- Sits between the metal foot bracket of a small walking robot and its clear acrylic sole. It spreads the stepping load so that the brittle sole bends less.
- Datum: middle of the bracket, x across the foot, y along it.
- Above: bracket web, 38 mm in x by 62 mm in y over its bends, the middle 54 mm flat.
- Below: flat sole, 3 mm thick and 112 mm long in y. Its edges lie at x = -44 and x = 64; the pad must stay inside them.
- Four M3 screws pass through all three layers at x ±9, y ±16 and clamp them.
- Worst load: 14 N upward along the edge at x = 64, when the foot pushes off.
- Indoor tables. Two feet on each of 200 robots: 400 a year.

Without a pad, the sole overhangs the bracket by 64 - 19 = 45 mm. A 56 mm wide pad cuts this to 36 mm and the bending moment from 630 to 504 N mm. Over the sole's 112 x 3 mm section that is 504 / 168 = 3 MPa. In the other direction the pad is 88 mm long, 13 mm beyond the bracket at each end.

Phenolic laminate 3 mm thick is stiff and keeps its thickness under clamped screws, where a soft pad would creep and let them loosen. It is routed, because a laser chars phenolic.

The four holes are 3.4 mm. A 30 x 20 mm window with 4 mm corners lies wholly under the bracket and leaves 4.3 mm of laminate to each screw hole. The outer corners have a 2 mm radius.

The part in CadQuery (millimetres):

```python
"""Foot pad."""

import cadquery as cq

M3_CLEAR = 3.4
SIDES = (-1, 1)
WEB_PITCH = (32, 18)  # screws through the bracket's web: pitch along y, pitch along x
WEB_HOLES = [(i * WEB_PITCH[0] / 2, k * WEB_PITCH[1] / 2) for i in SIDES for k in SIDES]
PAD_W, PAD_L, PAD_T, PAD_R = 56, 88, 3, 2
PAD_WINDOW = (30, 20, 4)  # under the bracket: width, length, corner radius

window = (
    cq.Workplane("XY")
    .box(PAD_WINDOW[0], PAD_WINDOW[1], PAD_T, centered=(True, True, False))
    .edges("|Z")
    .fillet(PAD_WINDOW[2])
)

pad = (
    cq.Workplane("XY")
    .box(PAD_W, PAD_L, PAD_T, centered=(True, True, False))
    .edges("|Z")
    .fillet(PAD_R)
    .faces(">Z")
    .workplane(origin=(0, 0, PAD_T))
    .pushPoints([(y, x) for x, y in WEB_HOLES])
    .hole(M3_CLEAR)
    .cut(window)
)

result = pad
```
